Inside a door's 25.4 mm edge bore, a tube has to tie the front of a latch to its case and guide the bolt, with a pull of about 15 N when the lever is used; 200,000 are needed a year. Counting from the latch's front, a plate at 1.21 to 2.12 mm has a 21.1 mm hole, countersunk 0.65 mm at 45 degrees on its front side; the bolt's round cheeks are 19.1 mm across; and the case, 18.4 wide and 6.1 thick, enters from behind as far as 13.9 and has a notch in each edge from 24.7 to 26.0, its floor 8.36 mm from the axis. Seen from the front, the case's left side has no lower notch, as it is cut back there to 5.7 mm below the axis for the bolt's tail. From 167 to 255 degrees clockwise from the top, seen from the front, this tail slides out past the end at radius 9.5.

At 15 N the tube needs little strength, so the joints settle it. Both ends can be formed from the wall itself if the metal is ductile: DC01 strip, 0.76 mm thick, wrapped to 21 mm outside, with no screws or welds.

The 19.5 mm bore guides the cheeks with 0.19 mm a side and just admits the case's corners. The front flares by 0.65 mm into the countersink, where another plate can trap it.

The tube at first ends 27 mm from the latch's front. With the case in place, its last 2.25 mm is rolled inward to radius 8.9, into the notches, as a rim 1.25 mm long, and the case is held both ways. The rim stays straight from 167 to 255 degrees, because a rolled edge there would catch the bolt's tail at radius 9.5. The butt seam lies in this straight part, at the bottom.

Zinc plating with yellow trivalent chromate protects the strip.

The part in FreeCAD (millimetres):

```python
"""Barrel. Its lip lies in the back plate's countersink; its rim is rolled into the notches of the case.
Z runs back from the latch's front, and X is up."""

import math

import FreeCAD as App
import Part
from FreeCAD import Vector

SHEET = 1.21
BARREL_R, BARREL_T, BARREL_L, LIP, SEAM = 10.5, 0.76, 26, 0.65, 0.1
RIM_R, RIM_L, RIM_GAP = 8.9, 1.25, (167, 255)  # rolled rim that grips the case, left straight where the bolt's tail passes

O, Z = Vector(0, 0, 0), Vector(0, 0, 1)

bore, (start, end) = BARREL_R - BARREL_T, RIM_GAP
rolled = 360 + start - end
rim_z = BARREL_L - RIM_L
lip = [(bore, SHEET + LIP), (bore + LIP, SHEET), (BARREL_R + LIP, SHEET), (BARREL_R, SHEET + LIP)]

profile = lip + [(BARREL_R, BARREL_L + 1), (bore, BARREL_L + 1), lip[0]]
wall = Part.Face(Part.makePolygon([Vector(x, 0, z) for x, z in profile])).revolve(O, Z, 360)
room = Part.makeCylinder(BARREL_R + 1, 2 * RIM_L + 1, Vector(0, 0, rim_z), Z, rolled).rotated(O, Z, end)

bend = RIM_L * math.sqrt(0.5)
outer = Vector(BARREL_R, 0, rim_z)
middle = Vector(BARREL_R - RIM_L + bend, 0, rim_z + bend)
top = Vector(BARREL_R - RIM_L, 0, BARREL_L)
arc = Part.Arc(outer, middle, top).toShape()
lines = Part.makePolygon([top, Vector(RIM_R, 0, BARREL_L), Vector(RIM_R, 0, rim_z), outer])
rim = Part.Face(Part.Wire([arc] + lines.Edges)).revolve(O, Z, rolled).rotated(O, Z, end)

seam = Part.makeBox(5, SEAM, 2 * BARREL_L, Vector(-BARREL_R - 2.5, -SEAM / 2, 0))  # butt seam underneath

result = wall.cut(room).fuse(rim).cut(seam)
Part.show(result)
```
